In a steering servo's gear train, 20,000 a year, a 13-tooth pinion of module 0.3 and profile shift +0.5, 9.6 mm away, has to turn a larger coaxial pinion at 3.92 times the torque, up to 1.41 N m at stall. The wheel for this sits on that larger pinion's stub, which has 14 teeth of module 0.5 turned down to 7.7 mm, is 2.8 mm long and ends in a shoulder of 8.4 mm. Counting height from the shoulder, a thrust face stands at 2.85 mm, other gears pass 0.2 mm below the shoulder, and a 6.6 mm shaft runs past with its axis 11.25 mm from the wheel's. It runs in grease, and its teeth can't be ground after hardening.

3.92 × 13 gives 51 teeth. A shift of −0.5 keeps the 9.6 mm centres and brings the tips to 15.6 mm, which pass the neighbouring shaft by 0.15 mm.

The tooth force is 1.41 / 0.00765 = 184 N. That is high for module 0.3, so the wheel uses nearly all the height, 2.7 mm, and is case-hardened 16MnCr5. The blank is turned, broached and hobbed. The teeth are cut 0.05 mm thin, because unground gears stray in hardening and a wheel can spare more than a pinion.

The hole is broached to the stub's own tooth form. It is 0.01 mm tight on the stub's tips, which centres the wheel, and its 14 inner teeth carry the torque at about 20 MPa. They end at 6.7 mm, clear of the fillets in the stub's roots. A 118° countersink centres the stub over them. It can't line up the teeth, so the wheel is turned lightly until they drop into the gaps, and only then pressed home.

The part in FreeCAD (millimetres):

```python
"""Third wheel, drawn upside down: its countersunk end, at z = 2.7, sits on the stub's shoulder."""

import math
import FreeCAD as App
import Part
from FreeCAD import Vector


class Teeth:
    def __init__(self, module, count, shift, tip_d, backlash):
        self.module = module
        self.count = count
        self.shift = shift
        self.tip_d = tip_d
        self.backlash = backlash


PINION_THIN = 0.02
WHEEL_THIN = 0.05
THIRD_WHEEL = Teeth(0.3, 51, -0.5, 15.6, WHEEL_THIN)
THIRD_PINION = Teeth(0.5, 14, 0.4, 8.4, PINION_THIN)
PRESSURE_ANGLE = 20


def pitch_r(teeth):
    return teeth.module * teeth.count / 2


def tip_r(teeth):
    return teeth.tip_d / 2


def root_r(teeth):
    return pitch_r(teeth) - teeth.module * (1.25 - teeth.shift)


STUB_PRESS = 0.01
MOUTH_ANGLE = 118
BORE_LEAD = 0.1


class Pinion:
    def __init__(self, teeth, stub_d, pilot_d):
        self.teeth = teeth
        self.stub_d = stub_d
        self.pilot_d = pilot_d  # the wheel's inner teeth end at pilot_d, clear of the hob's root fillets


THIRD = Pinion(THIRD_PINION, 7.7, 6.7)
THIRD_WHEEL_T = 2.7


def flank(teeth, outer, steps=4):
    """One involute flank of the gap that follows the tooth on +x, as (radius, degrees from the gap's middle)."""
    pressure = math.radians(PRESSURE_ANGLE)
    base = pitch_r(teeth) * math.cos(pressure)
    half_tooth = (teeth.module * (math.pi / 2 + 2 * teeth.shift * math.tan(pressure)) - teeth.backlash) / (2 * pitch_r(teeth))
    first, last = (math.sqrt(max(r / base, 1) ** 2 - 1) for r in (root_r(teeth), outer))
    rolls = [first + (last - first) * k / steps for k in range(steps + 1)]
    return [(base * math.hypot(1, t), math.degrees(math.pi / teeth.count - half_tooth - math.tan(pressure) + pressure + t - math.atan(t))) for t in rolls]


def tooth_gaps(teeth, height):
    """All the gaps of a gear that has a tooth on +x, as a list of solids."""
    outer, root = tip_r(teeth) + teeth.module / 20, root_r(teeth)
    side = [Vector(r * math.cos(math.radians(angle)), r * math.sin(math.radians(angle)), 0) for r, angle in flank(teeth, outer)]
    other_side = [Vector(p.x, -p.y, 0) for p in reversed(side)]
    foot = side[0] * (root / side[0].Length)
    other_foot = Vector(foot.x, -foot.y, 0)
    point = Vector(outer + teeth.module, 0, 0)

    spline = Part.BSplineCurve()
    spline.interpolate(side)
    other_spline = Part.BSplineCurve()
    other_spline.interpolate(other_side)
    outline = Part.Wire([
        Part.LineSegment(foot, side[0]).toShape(),
        spline.toShape(),
        Part.LineSegment(side[-1], point).toShape(),
        Part.LineSegment(point, other_side[0]).toShape(),
        other_spline.toShape(),
        Part.LineSegment(other_side[-1], other_foot).toShape(),
        Part.Arc(other_foot, Vector(root, 0, 0), foot).toShape(),
    ])
    gap = Part.Face(outline).extrude(Vector(0, 0, height))
    return [gap.rotated(Vector(0, 0, 0), Vector(0, 0, 1), (k + 0.5) * 360 / teeth.count) for k in range(teeth.count)]


def toothed_disc(teeth, radius, height):
    """A disc with the gear's gaps cut out of its rim."""
    disc = Part.makeCylinder(radius, height)
    # The cylinder's seam goes in a gap, so that it doesn't split a tooth's tip
    disc.rotate(Vector(0, 0, 0), Vector(0, 0, 1), 180 / teeth.count)
    return disc.cut(tooth_gaps(teeth, height))


def stub_hole(pinion, height):
    """The broached hole that takes a pinion's stub: tight on the stub's tips, and clear of its roots."""
    hole = toothed_disc(pinion.teeth, (pinion.stub_d - STUB_PRESS) / 2, height)
    return hole.fuse(Part.makeCylinder(pinion.pilot_d / 2, height))


def stub_mouth(pinion):
    """The countersink's radius at its mouth, a little over the stub's, so that it centres the stub before the press."""
    return pinion.stub_d / 2 + BORE_LEAD / 2


teeth = THIRD_WHEEL
thickness = THIRD_WHEEL_T
pinion = THIRD

wheel = toothed_disc(teeth, tip_r(teeth), thickness)
sink_depth = stub_mouth(pinion) / math.tan(math.radians(MOUTH_ANGLE / 2))
wheel = wheel.cut(Part.makeCone(0, stub_mouth(pinion), sink_depth, Vector(0, 0, thickness - sink_depth)))
wheel = wheel.cut(stub_hole(pinion, thickness))

result = wheel
Part.show(result)
```
